Design the lever that turns a latch key in a load port's door. A yoke slides 30 mm sideways behind the door and must turn the key 90°, evenly to both sides of upright.

Distances are from the key's axis and its bush's rear face.
- Key: 7.95 mm steel shank, standing 8.1 mm out of the bush. A flat 3 mm from the axis faces away from the crank pin.
- The key enters from the front and the lever follows from behind. The lever also stops the key from sliding out forward.
- Crank pin: 5 x 24 mm steel dowel, carried by the lever. It runs in the yoke's upright slot, 5.3 x 14 mm, centred 18 mm above the axis and 20 to 24 mm behind the bush.
- Load: the yoke's full 100 N on one pin, if one key jams.
- Room: cover walls 30 mm to the side and 15 mm below.
- Dry cleanroom air; 2,000 a year.

The stroke sets the crank radius. A pin that swings 45° to each side and moves 30 mm sideways needs 30 / (2 x sin 45°) = 21.2 mm. A jammed key then sees at most 100 N x 21.2 mm = 2.1 N·m.

The lever is a plain bar, 38.2 x 16 x 8 mm, milled from 6061-T6. Both holes are reamed square to its face, and 2,000 a year does not call for a die.

Its 8 mm thickness ends flush with the shank and leaves 0.1 mm at the bush, so the lever holds the key in. It also gives the dowel a deep seat, reamed to 4.98 mm for a press fit. The yoke pushes 17.9 mm from the middle of that seat, so the peak pressure is about 6 x 1,790 / (5 x 8²) + 2.5 = 36 MPa, low for this alloy.

An M4 thread enters from the end opposite the pin, straight onto the key's flat. The lever can thus be fixed after the key is in its bush.

CAD program (CadQuery, mm):

```python
"""Key lever. The origin is on the key's axis, in the lever's rear face, 8.1 mm behind the bush; Z points forward to the bush, X to the crank pin."""

import math
import cadquery as cq

KEY_STROKE = 30
LEVER_R = KEY_STROKE / math.sqrt(2)
LEVER_T = 8
KEY_BORE = 8
CRANK_SEAT = 4.98

lever = (
    cq.Workplane("XY")
    .center((LEVER_R - 3) / 2, 0)
    .rect(LEVER_R + 17, 16)
    .extrude(LEVER_T)
    .edges("|Z")
    .fillet(5)
)
lever = (
    lever.copyWorkplane(cq.Workplane("XY"))
    .circle(KEY_BORE / 2)
    .moveTo(LEVER_R, 0)
    .circle(CRANK_SEAT / 2)
    .cutBlind(LEVER_T)
)
lever = lever.cut(
    cq.Workplane("YZ", origin=(0, 0, LEVER_T / 2)).circle(4 / 2).extrude(-10)
)

result = lever
```
